- Holds the plastic panels of a robot's box-shaped head. One is the floor on the neck motor, and one carries the roof.
- Datum: the centre of the frame's outer face.
- Wall panels: inner faces 82 mm apart across and 70 mm apart front to back. Each has one M2 screw on its middle line at each frame, 10.5 mm from the outer face at the floor and 6 mm from it at the roof.
- Neck horn: 7.95 mm spigot, four M2 screws on a 14 mm circle at 45°, 1.3 N m peak.
- Roof panel: two M2 screws, 30 mm to either side.
- Lamp leads pass the floor 21 mm ahead of the centre, in a grommet for a 6 mm hole.
- Head mass 0.15 kg.
- Two a year.

Floor and roof need different holes but the same outline, and with two pieces a year one drawing for both is the cheaper way. Each carries the neck's reamed seat, the grommet's hole and the roof's threads, and uses what it needs.

The material is 2 mm 5052, laser cut, with four tabs 12 mm wide bent up to meet the panels. Each tab is 14.5 mm high and has two M2 threads, at 6 and 10.5 mm, one for each use. Both lie beyond the bend, which ends at 4 mm, but the lower one's edge is only 1 mm from it, and a hole lasered there in the flat would be pulled oval. They are drilled and tapped after bending.

Between the tabs the plate is only 74 × 62 mm, which keeps it clear of the panels. Four 14 mm holes lighten it. The neck's peak torque puts 1.3 / (4 × 0.007) = 46 N on each horn screw.

CAD program (CadQuery, mm):

```python
"""Head frame. The head's floor on the neck horn; a second one, turned over, carries the roof."""

import math
import cadquery as cq

THICK = 2
M2 = 2
M2_CLEAR = 2.4
SERVO_H = 29
FACE = SERVO_H / 2
HORN_PCD = 14
HORN = FACE + 5  # the horn's face, from the middle of the servo
RING = [(HORN_PCD / 2 * math.cos(math.radians(a)), HORN_PCD / 2 * math.sin(math.radians(a))) for a in range(0, 360, 45)]
HORN_SCREWS = RING[1::2]
BEARING_D = 8
SEAT_D = BEARING_D
LEG_RISE = 27
LINK = 105
KNEE_GAP = 36
ANKLE_Z = THICK + LEG_RISE
KNEE_Z = ANKLE_Z + LINK + KNEE_GAP / 2
HIP_Z = KNEE_Z + KNEE_GAP / 2 + LINK
PELVIS_Z = HIP_Z + LEG_RISE + HORN
FLOOR_Z = PELVIS_Z + HORN
TORSO_H = 130
TOP_Z = FLOOR_Z + TORSO_H
TAB_W = 12
NECK_Z = TOP_Z - THICK - FACE
HEAD_Z = NECK_Z + HORN
HEAD_W = 86
HEAD_D = 74
HEAD_TOP = 562
HEAD_SCREWS = (484.5, 554)
ROOF_SCREWS = [(x * 30, 0) for x in (-1, 1)]
LAMP_WAY = 21  # the lamp leads pass the neck this far in front of its axis
GROMMET_HOLE = 6


def l_section(on, height, t):
    """One bend and its leg: the origin is the outside corner, the flat comes from -x and the leg rises along y."""
    c = math.sqrt(0.5)
    return (
        on.moveTo(-2 * t, 0)
        .threePointArc((-2 * t + 2 * t * c, 2 * t - 2 * t * c), (0, 2 * t))
        .lineTo(0, height)
        .lineTo(-t, height)
        .lineTo(-t, 2 * t)
        .threePointArc((-2 * t + t * c, 2 * t - t * c), (-2 * t, t))
        .close()
    )


HEAD_IN_W, HEAD_IN_D = HEAD_W - 2 * THICK, HEAD_D - 2 * THICK
HEAD_TAB_HOLES = (HEAD_TOP - THICK - HEAD_SCREWS[1], HEAD_SCREWS[0] - HEAD_Z)

tab = HEAD_TAB_HOLES[1] + 4
frame = (
    cq.Workplane("XY")
    .rect(HEAD_IN_W - 4 * THICK, HEAD_IN_D - 4 * THICK)
    .extrude(THICK)
    .edges("|Z")
    .fillet(5)
)
frame = frame.cut(cq.Workplane("XY").rarray(50, 40, 2, 2).circle(7).extrude(THICK))

for angle, size in ((0, HEAD_IN_W), (180, HEAD_IN_W), (90, HEAD_IN_D), (270, HEAD_IN_D)):
    leg = l_section(cq.Workplane("XZ", origin=(size / 2, 0, 0)), tab, THICK).extrude(TAB_W / 2, both=True)
    frame = frame.union(leg.rotate((0, 0, 0), (0, 0, 1), angle))

for side in ("XZ", "YZ"):
    frame = frame.cut(
        cq.Workplane(side).pushPoints([(0, z) for z in HEAD_TAB_HOLES]).circle(M2 / 2).extrude(HEAD_W, both=True)
    )

for d, places in (
    (SEAT_D, [(0, 0)]),
    (M2_CLEAR, HORN_SCREWS),
    (GROMMET_HOLE, [(0, -LAMP_WAY)]),
    (M2, ROOF_SCREWS),
):
    frame = frame.cut(cq.Workplane("XY").pushPoints(places).circle(d / 2).extrude(THICK))

result = frame
```
